- For the rider of a slow rover, who stands behind a mast and needs something to hold with thick gloves.
- The bar runs level between two mast posts, 45 mm square, with 411 mm between their facing sides.
- One M8 × 60 screw with a 2 mm washer comes through each post, on the bar's centre line.
- Worst load: the suited rider's full weight, 1,500 N, hung on the middle of the bar in a stumble. It mustn't stay bent.
- Rain, dust and sun; no sharp edges and no finish that flakes under a glove.
- Two a year.

The stumble sets the section. Taken as a beam on two supports, 1,500 N in the middle of 411 mm bends the bar with 154 N m. A solid 25 mm round has a section modulus of 1,534 mm³, so the stress is 100 MPa, about a third of what 6061-T6 bears before it yields. The bar gives way by less than 2 mm. The same 25 mm is a good size for a gloved hand.

Solid bar also gives metal for the end threads, which a tube would need plugs for. Each end is tapped M8, 20 mm deep, and the screw uses 13 mm after washer and post.

The work is short: saw round bar to 411 mm, then drill and tap both ends in a jig. The aluminium stays bare, so nothing can peel as paint can.

The part in FreeCAD (millimetres):

```python
"""Grab bar."""

import FreeCAD as App
import Part
from FreeCAD import Vector

PITCH = {3: 0.5, 4: 0.7, 5: 0.8, 6: 1, 8: 1.25, 10: 1.5, 12: 1.75, 16: 2, 20: 1.5}  # ISO coarse threads; M20 x 1.5 is that of cable glands
CORE = {3: 2.5, 4: 3.3, 5: 4.2, 6: 5, 8: 6.8, 10: 8.5, 12: 10.2, 16: 14, 20: 18.5}  # tap drills
SLOT45_SIDE = 45
MAST_X = 228
MAST_GRAB = 25
DOWN = Vector(0, 0, -1)
UP = Vector(0, 0, 1)


def holes(shape, spots, d, depth):
    """Holes that go down from each spot."""
    return shape.cut([Part.makeCylinder(d / 2, depth, point, direction) for point, direction in spots])


def tapped(shape, spots, m, depth):
    """Blind threads, with the tap drill's run-out under them."""
    shape = holes(shape, spots, m, depth)
    return holes(shape, spots, CORE[m], depth + 2 * PITCH[m])


long = 2 * MAST_X - SLOT45_SIDE
bar = Part.makeCylinder(MAST_GRAB / 2, long, Vector(0, 0, -long / 2))
bar = tapped(bar, [(Vector(0, 0, long / 2), DOWN), (Vector(0, 0, -long / 2), UP)], 8, 20)

result = bar
Part.show(result)
```
